Our electric gripper doesn't fit the robot's tool face directly. Please design the piece between them; we need 50 a year.

**Robot side** (ISO 9409-1-50-4-M6): 63 mm face, centring recess 31.5 H7 and 6 mm deep, four M6 threads on a 50 mm circle at 45° to the axes. A 6 mm dowel on the same circle, on the +y axis, stands out 5 mm.

**Gripper side**: flat round foot, 63 mm across and 3 mm thick, with four clearance holes for M4 x 10 screws at x = ±24, y = ±6. In its middle the socket for the wires, 12.2 x 6.9 mm, stands 2 mm up from the foot. It must seat flat, with nothing standing proud under it.

The gripper's wires and plug come down the middle through a 14 mm bore in the robot's flange.

Gripper and full tray weigh 4.6 kg. A hard stop puts about 16 N m on the joint. All weight here is taken from the arm's payload.

The two screw patterns don't line up, so one disc takes both: M6 screws up into the robot, and M4 threads for the gripper. It is turned from 6061-T6, drilled and anodised.

The disc is 8 mm thick. The M4 x 10 screws pass the 3 mm foot and bite 7 mm. The M6 heads must vanish under the foot, so they are countersunk and lie 0.3 mm below the face, with 4 mm of metal left beneath the cone.

A 31.46 mm boss, 4 mm high, centres it in the 6 mm deep recess without touching bottom. The dowel's hole is 6.2 mm, because the boss already centres and the dowel only sets the angle. A 14 mm bore like the robot's own is too tight for the gripper's socket, which measures 14.02 mm from corner to corner: the corners catch on the bore's edge and keep the foot from seating flat. So the disc's bore is 16 mm right through, which leaves 1 mm at each corner; the M4 screws let the foot shift by only 0.25 mm.

In the hard stop, two M6 screws 35 mm from the other two see 16 / (2 × 0.035) = 230 N each, which is little for M6. At 66 mm across, the disc covers the tool face all round.

The model, in CadQuery:

```python
"""Gripper adapter."""

import cadquery as cq

CLEAR = {2.5: 2.9, 3: 3.4, 4: 4.5, 5: 5.5, 6: 6.6, 8: 9, 10: 11}
SUNK = 2.24  # ISO 10642 head, in thread diameters
SINK = 0.3  # countersunk heads lie this far under the gripper's face of the disc
SLIP = 0.04
LEAD_IN = 0.5
ISO_PCD, ISO_REGISTER, ISO_RECESS, ISO_DOWEL = 50, 63, 31.5, 6
SOCKET_BORE = 16  # the gripper's socket stands in it, 14.02 from corner to corner
ADAPTER_T = 8
GRIPPER_SCREWS = [(x, y) for x in (-24, 24) for y in (-6, 6)]

bore_r = SOCKET_BORE / 2
spigot_r = (ISO_RECESS - SLIP) / 2
disc_r = (ISO_REGISTER + 3) / 2

adapter = (
    cq.Workplane("XZ")
    .polyline([
        (bore_r, 4),
        (spigot_r - LEAD_IN, 4),
        (spigot_r, 4 - LEAD_IN),
        (spigot_r, 0),
        (disc_r - LEAD_IN, 0),
        (disc_r, -LEAD_IN),
        (disc_r, LEAD_IN - ADAPTER_T),
        (disc_r - LEAD_IN, -ADAPTER_T),
        (bore_r, -ADAPTER_T),
    ])
    .close()
    .revolve(360, (0, 0, 0), (0, 1, 0))
)

# Clearance holes for ISO 10642 screws
adapter = (
    adapter.faces("<Z").workplane(origin=(0, 0, 0))
    .polarArray(ISO_PCD / 2, 45, 360, 4)
    .cskHole(CLEAR[6], SUNK * 6 + 2 * SINK, 90)
)

# Dowel and gripper screws
adapter = (
    adapter.faces(">Z").workplane(origin=(0, 0, 0))
    .pushPoints([(0, ISO_PCD / 2)])
    .hole(ISO_DOWEL + 0.2)
    .faces(">Z").workplane(origin=(0, 0, 0))
    .pushPoints(GRIPPER_SCREWS)
    .hole(4)
)

result = adapter
```
